The moving stem of a vacuum interrupter passes through a hole in its lower end cap, inside a thin metal bellows that must not be twisted. A bush in the hole guides the stem. Heights count from the cap's outer face, upward into the interrupter.
- Cap: hole 26 mm, sheet 1.5 mm thick.
- Stem: 20 mm round, with one flat 8.5 mm from its axis. At its lowest position the flat ends at 22 mm; from there the stem rises by up to 12 mm.
- Bellows: 28 mm bore, from 1.5 mm upward.
- A clamp on the stem comes up to 4 mm below the cap when the contacts are worn.
- The stem may turn by 3° at most.
- Dry running in air, up to 105 °C, 10,000 operations.
- The interrupter is brazed at 800 °C before the bush goes in.
- 4,500 a year.

Because the bush goes in after brazing, it can be plastic. PA6 runs dry on the stem's silver-plated copper, and moulding forms the flatted bore at no extra work.

The bore follows the stem, flat included. Clearance is 0.28 mm at the outer face and, with 0.5° of draft, 0.1 mm at the inner end. There the flat stops a centred stem after about 1°.

The barrel is 25.7 mm across at its root and 25.1 at its tip, so it enters the 26 mm hole and stays clear of the bellows. It ends at 18 mm, 4 short of the end of the stem's flat at its lowest position.

A 44 mm flange seats on the cap, and epoxy under it bonds the two. Without that bond the bush would drop out, and would turn with the stem in the round hole. The flange is 3 mm thick, which leaves 1 mm to the clamp with worn contacts. Its face has a shallow recess round the barrel. The mould opens along the axis, and both barrel and bore taper for it.

The part in build123d (millimetres):

```python
"""Guide bush."""

from math import dist
from build123d import *

CUT = Mode.SUBTRACT
CAP_HOLE = 26
STEM_D = 20
STEM_FLAT = 8.5


def outline(points, mode=Mode.ADD):
    """A polygon in the open sketch; a third number rounds that corner."""
    with BuildSketch() as shape:
        Polygon(*[p[:2] for p in points], align=None)
        for radius in {p[2] for p in points if len(p) > 2}:
            fillet([v for v in shape.vertices() if any(p[2:] == (radius,) and dist(p[:2], (v.X, v.Y)) < 1e-5 for p in points)], radius)
    add(shape.sketch, mode=mode)


def turned(points, mode=Mode.ADD):
    """Revolves the (r, z) outline about z, in the open part."""
    with BuildSketch(Plane.XZ) as section:
        outline(points)
    revolve(section.sketch, Axis.Z, mode=mode)


root = CAP_HOLE / 2 - 0.15
with BuildPart() as bush:
    turned([(0, -3), (22, -3), (22, 0), (root + 2.5, 0), (root + 2, -0.8, 0.8), (root, -0.8, 0.8), (root - 0.3, 18), (0, 18)])
    with BuildSketch(Plane.XY.offset(-3)) as bore:
        Circle(STEM_D / 2 + 0.28)
        with Locations((0, -STEM_FLAT - 5.28)):
            Rectangle(30, 10, mode=CUT)
        fillet(bore.vertices(), 1)
    extrude(amount=21, taper=0.5, mode=CUT)

result = bush.part
```
